The cabinet under a robot has a flat front door that must lie flush in a 2 mm sheet skin. Something behind the skin has to stiffen the cut-out and give the door a seat. Datum: the centre of the opening.

- Skin opening: 500 wide, 848 high.
- Door: 496 x 844 x 2, held by four M5 screws from outside at (±232, ±394). Nobody can reach behind to hold a nut.
- Two recessed pulls in the door, centred at (±170, 122). Their bodies are 100 x 36 and reach 22 in from the door's face.
- Leave a way in of at least 400 x 700.
- The frame's legs stand 28 behind the skin's inner face.
- Loads are those of hands; 200 a year.

A flat ring behind the skin does both jobs: its front face seats a 2 mm door level with a 2 mm skin. It is cut by laser from 3 mm DC01, which welds well to the skin and needs no folding.

The outside is 546 x 894, so 23 mm lies behind the skin all round for welding. The opening is 440 x 754. That leaves the door a seat 28 wide at the sides and 45 at top and bottom.

Four holes of 6.4 take self-clinching M5 nuts, so the screws need no hand behind them. The pulls' bodies end at 220 from the centre, exactly at the edge of the opening. A notch 5 deep and 56 high on each side gives them room.

The part in CadQuery (millimetres):

```python
"""Door frame."""

import cadquery as cq

CLINCH = {4: (5.4, 7.9), 5: (6.4, 8.7)}  # shank and body of the self-clinching nuts
DOOR_W = 496
DOOR_H = 844
DOOR_FRAME_T = 3
DOOR_SCREWS = [(x, y) for x in (-232, 232) for y in (-394, 394)]
PULLS, PULL_W, PULL_H = [(-170, 122), (170, 122)], 100, 36


def panel(width, height, radius, centre=(0, 0)):
    return (
        cq.Workplane("XY")
        .center(*centre)
        .rect(width, height)
        .extrude(DOOR_FRAME_T)
        .edges("|Z")
        .fillet(radius)
    )


frame = panel(DOOR_W + 50, DOOR_H + 50, 5).cut(panel(DOOR_W - 56, DOOR_H - 90, 10))
for centre in PULLS:
    frame = frame.cut(panel(PULL_W + 10, PULL_H + 20, 5, centre))

screw_holes = cq.Workplane("XY").pushPoints(DOOR_SCREWS).circle(CLINCH[5][0] / 2).extrude(DOOR_FRAME_T)
frame = frame.cut(screw_holes)

result = frame
```
